Datum: outer face of the bearing's inner ring, measured outward along the shaft.
- Passes a lock nut's clamping force to the inner ring of a ball screw's thrust bearing, and turns with the shaft at up to 3,000 rpm.
- Shaft: 12 mm journal; M12 x 1 thread from 4 to 15.5 mm.
- Inner ring: 17 mm outside diameter, with a rubber seal beyond it that must not be touched.
- Nut: 8 mm thick, 19 mm across flats. A wrench must reach it.
- A fixed ring of 25 mm bore surrounds the shaft from 0 to 7.7 mm.
- Peak thrust 1,020 N, besides the nut's preload.
- 200 a year.

Without a spacer the nut would end at 8 mm, only 0.3 mm outside the fixed ring, and no wrench could hold it. A length of 6 mm puts the nut from 6 to 14 mm, so 6.3 mm of it stands free. The spacer also covers the start of the thread, and the nut still has full thread beneath it.

The outside diameter is 16 mm, inside the ring's 17 mm, so the spacer cannot rub the seal. With 0.3 mm chamfers each end face has π/4 × (15.4² − 12²) = 73 mm², and the thrust adds 14 MPa to the preload.

C45 bar is turned and the bore reamed to the journal. One end is faced in the same chucking as the bore, which makes it square to the shaft; after parting off, the other is ground parallel to it within 0.005 mm, as a crooked face would bend the shaft when the nut is tightened. The surface is blackened.

The model, in build123d:

```python
"""Spacer 12."""

from types import SimpleNamespace as Sizes
from build123d import *

SPACER_LENGTH = 6
SCREW_16 = Sizes(d=16, lead=20, journal=12, end=10, tail=10, nut=28, nut_length=45, flange=48, flats=40, flange_t=10, circle=38,
                 angles=(0, 45, 135, 180, 225, 315), bolt=5, bolt_length=18, way=20, bearing=28, bearing_w=8, race=17,
                 shoulder=25, retainer=46, retainer_circle=36, spacer=16, lock=19, lock_t=8, idler="6000", idler_d=26, idler_w=8,
                 idler_race=15.1, idler_at=1, abutment=14, groove=7, clip=14, clip_t=0.9, pocket=13.5)  # DIN 69051 flange
ABOVE = (Align.CENTER, Align.CENTER, Align.MIN)
s = SCREW_16

with BuildPart() as part:
    Cylinder(s.spacer / 2, SPACER_LENGTH, align=ABOVE)
    chamfer(part.edges().filter_by(GeomType.CIRCLE), 0.3)
    Hole(s.journal / 2)

result = part.part
```
